A drum pushes and pulls a 16 mm rod by its tail. This removable piece locks the tail to a steel block on the drum and passes on all the force.

Measured from the rod's axis:

- The tail has a neck, 10.3 mm across and 15 mm long, between two 16 mm shoulders.
- The block is 20 mm thick, centred on the axis, with a 15 mm wide slot in line with the neck. The slot's floor lies 22.1 mm towards the drum's centre.
- An M6 screw comes through the floor, at mid-slot, and reaches 7 mm into the piece.
- Rollers pass 12.5 mm out on the other side.
- It goes in from the drum's rear, by hand, with the rod in place.
- Force: up to 18.8 kN along the rod, either way.
- Sea water.
- Six a year.

The rod is already in place when the piece goes in, so it has to be a fork that straddles the neck. Its slot is 10.6 mm wide with a round end, 0.3 mm more than the neck.

It is 14.6 mm thick in a 15 mm gap: it slides in by hand. When the force reverses, the fork shifts 0.4 mm in the block's slot and the neck 0.4 mm in the fork, so the rod has 0.8 mm of play. Each 16 mm shoulder bears on 79 mm² of fork, so 18.8 kN presses with 240 MPa. That rules out soft stainless steel. The fork is laser-cut from 420 plate, tapped, heat-treated to 32 HRC, and ground on both faces so that they bear evenly. This steel pits in sea water, so the fork is greased when it goes in, rinsed with fresh water after each dive, and replaced once its faces are pitted.

The outer prong is 6 mm wide and ends 11.3 mm from the axis, clear of the rollers. The inner one fills the space to the slot's floor and has room for the M6 thread. Six millimetres stand out at the rear as a grip.

The model, in CadQuery:

```python
"""Tail key."""

import math
import cadquery as cq

PITCH = {3: 0.5, 4: 0.7, 5: 0.8, 6: 1, 8: 1.25, 10: 1.5, 12: 1.75, 16: 2, 24: 3}  # ISO 261
COIL_R = 425
TAIL_R, TAIL_BEND = 200, 12  # the rod's tail stays straight; the first winding bends it over the block's nose
TAIL_T = 20
KEY_T = 14.6
KEY_FROM = 398
KEY_PRONG = 6
KEY_GRIP = 6
PLUG_NECK = (10.3, KEY_T + 0.4)


def cos(a):
    return math.cos(math.radians(a))


def tan(a):
    return math.tan(math.radians(a))


def tap_blind(place, d, depth):
    """A tapped hole with its drill point, running along +x from place."""
    core = round(d - PITCH[d] + 0.01, 1)
    drilled = depth + 3 * PITCH[d]
    point = core / 2 / tan(59)
    return (
        cq.Workplane("XY", origin=place)
        .polyline([(0, 0), (0, d / 2), (depth, d / 2), (depth, core / 2), (drilled, core / 2), (drilled + point, 0)])
        .close()
        .revolve(360, (0, 0, 0), (1, 0, 0))
    )


TAIL_X = (COIL_R - TAIL_R) * cos(TAIL_BEND) + TAIL_R
KEY_SLOT = PLUG_NECK[0] + 0.3
KEY_BACK = KEY_FROM - TAIL_X

# slides in from behind, across the plug's neck; its faces see 240 MPa at the drive's peak
key = (
    cq.Workplane("XY", origin=(KEY_BACK, -TAIL_T / 2 - KEY_GRIP, 0))
    .box(KEY_SLOT / 2 + KEY_PRONG - KEY_BACK, TAIL_T + KEY_GRIP, KEY_T, centered=False)
    .edges("|Z")
    .fillet(1)
)
slot = (
    cq.Workplane("XY", origin=(0, TAIL_T / 2, 0))
    .slot2D(TAIL_T + KEY_SLOT, KEY_SLOT, 90)
    .extrude(KEY_T)
)
key = key.cut(slot).cut(tap_blind((KEY_BACK, 0, KEY_T / 2), 6, 9))

result = key
```
